- An insulating distance piece for the clamped leaf stack of a 230 V thermostat. It is used in three places: steel washer to rear arm, anchor leaf to front arm, and front arm to steel frame.
- The steel washer and the frame must each lie at least 3 mm from the live arm next to them, through air and along the surface.
- Between anchor leaf and front arm it also sets the contacts. Blade and arm must lie 3.6 mm apart face to face, and the 0.6 mm anchor leaf takes up part of that.
- Measured from the stack's axis: a square bush, 8.5 mm across its corners, passes through the middle. The leaves' square holes measure 8.7 mm across the corners, and their flat clamping area reaches out to a radius of 5.5 mm.
- The clamping force is an estimated 600 N, held for years at 0 to 60 °C.
- One kelvin of setting is only 0.007 mm of leaf movement, so the thickness must not drift.
- 60,000 a year.

Thickness matters most here: it is both the insulation distance and part of the temperature setting. A plastic ring would creep under a permanent 600 N, and 0.007 mm of creep already shifts the setting by a kelvin. I therefore use steatite, dry-pressed and fired as a plain flat ring.

The ring is 3 mm thick, with limits of 3.00 to 3.05 mm, and both faces are ground after firing. Fired rings scatter by about 0.1 mm, so without grinding a thin 3 mm one would leave some 2.9 mm and miss the 3 mm insulation path. They are therefore fired 3.25 mm thick, and even a thin one, at 3.15 mm, has 0.1 mm to grind off. With the 0.6 mm anchor leaf that makes the 3.6 mm between blade and arm, 3.65 mm at most. The same thickness serves all three places, so one press tool is enough.

The 8.8 mm bore clears the bush's corners and also the corners of the leaves' holes, so the whole ring bears on metal. The outside is 11 mm, which uses the clamping area to its edge. The bearing area is π/4 x (11² - 8.8²) = 34 mm², so the pressure is 600 / 34 = 18 MPa, in compression, which suits a ceramic.

CAD program (OpenSCAD, mm):

```openscad
// Spacer.

$fn = 96;

SPACER_D = 11;
SPACER_BORE = 8.8;
SPACER_T = 3;  // limits 3.00 to 3.05, both faces ground after firing

eps = 0.01;

module ring(outer, inner, height) {
    difference() {
        cylinder(d = outer, h = height);
        translate([0, 0, -eps])
            cylinder(d = inner, h = height + 2 * eps);
    }
}

ring(outer = SPACER_D, inner = SPACER_BORE, height = SPACER_T);
```
